Inside a gear case, a hand-pulled rod must shift a clutch sleeve 6 mm along its axle. Design the piece that joins them, for 300 cases a year.

Take the rod's axis as datum; the sleeve's axis is parallel, 46 mm away. The sleeve turns at up to 6.4 rpm under power, faster when the machine is pushed by hand, and is 46 across, with a groove 5.4 wide and 28 in diameter. The rod is 8 mm, stepped to 5.95 at the joint, and must be free to turn there. A clip holds the rod's end, 0.2 mm outward from the groove's inner side, and the step lies 15.6 mm outward from the clip.

A spring 11 mm across, 8 to 12 N, pushes inward around the rod. After 6 mm of pull the piece must stop against a bush end with a 12 mm hole and 16 mm outside, which lies 21.5 mm outward from the clip while the clutch is engaged. An inductive switch must see it when engaged: its face, 6.8 mm across on an 8 mm body, looks across the rod's direction, with its middle 0.5 mm outward from the clip, 22 mm toward the sleeve and 17 mm off the line between the axes. Grease all round.

The force is only 12 N, but it acts 46 mm from the groove, so the piece must not tip on the rod. I give it a hub 15.5 mm long on the 5.95 mm rod end and a flat fork 5 mm thick, with 0.2 mm play on each side of the groove.

The fork's opening is 28.4 wide and open away from the rod, so it slips over the sleeve from the side. Its arms reach 6 mm past the sleeve's axis and are 6.8 mm wide at the sides.

The hub is 15 mm across. That seats the spring, and it is too large for the bush's 12 mm hole, so the hub itself is the stop. The straight flanks that join hub and fork pass about 0.8 mm from the switch at the nearest corner. Mild steel gives the switch a good target.

Hub, outline and bore are milled from one side, then the piece is faced to thickness.

CAD program (OpenSCAD, mm):

```openscad
// Clutch yoke.

$fn = 180;
eps = 0.01;

SLEEVE_GROOVE = [28, 5, 5.4];
CLUTCH_Y = 46;
ROD_END_D = 6;
YOKE_T = 5;
YOKE_R = 21;
YOKE_HUB = [15, 15.5];

gap = SLEEVE_GROOVE[0] / 2 + 0.2;
tip_r = 1.5;

// A hole down from z = 0, with a 45 degree lead-in at its mouth
module bored(d, depth, lead) {
    translate([0, 0, -depth - eps])
        cylinder(h = depth + 2 * eps, d = d);
    translate([0, 0, -lead])
        cylinder(h = lead + eps, r1 = d / 2, r2 = d / 2 + lead + eps);
}

module fork() {
    // rounds the corners at the tips of the fork
    offset(r = tip_r) offset(delta = -tip_r)
        difference() {
            hull() {
                circle(r = YOKE_HUB[0] / 2 + 1.5);
                translate([-CLUTCH_Y, 0]) circle(r = YOKE_R);
            }
            // slot around the sleeve groove
            hull()
                for (x = [-CLUTCH_Y, -CLUTCH_Y - 2 * YOKE_R])
                    translate([x, 0]) circle(r = gap);
            // open end of the fork
            translate([-CLUTCH_Y - YOKE_R - 1, -YOKE_R - 1])
                square([YOKE_R - 5, 2 * YOKE_R + 2]);
        }
}

module yoke() {
    difference() {
        union() {
            translate([0, 0, -YOKE_T])
                linear_extrude(height = YOKE_T) fork();
            translate([0, 0, -YOKE_HUB[1]])
                cylinder(h = YOKE_HUB[1], d = YOKE_HUB[0]);
        }
        translate([0, 0, -YOKE_HUB[1]])
            rotate([180, 0, 0])
                bored(ROD_END_D, YOKE_HUB[1], 0.3);
    }
}

yoke();
```
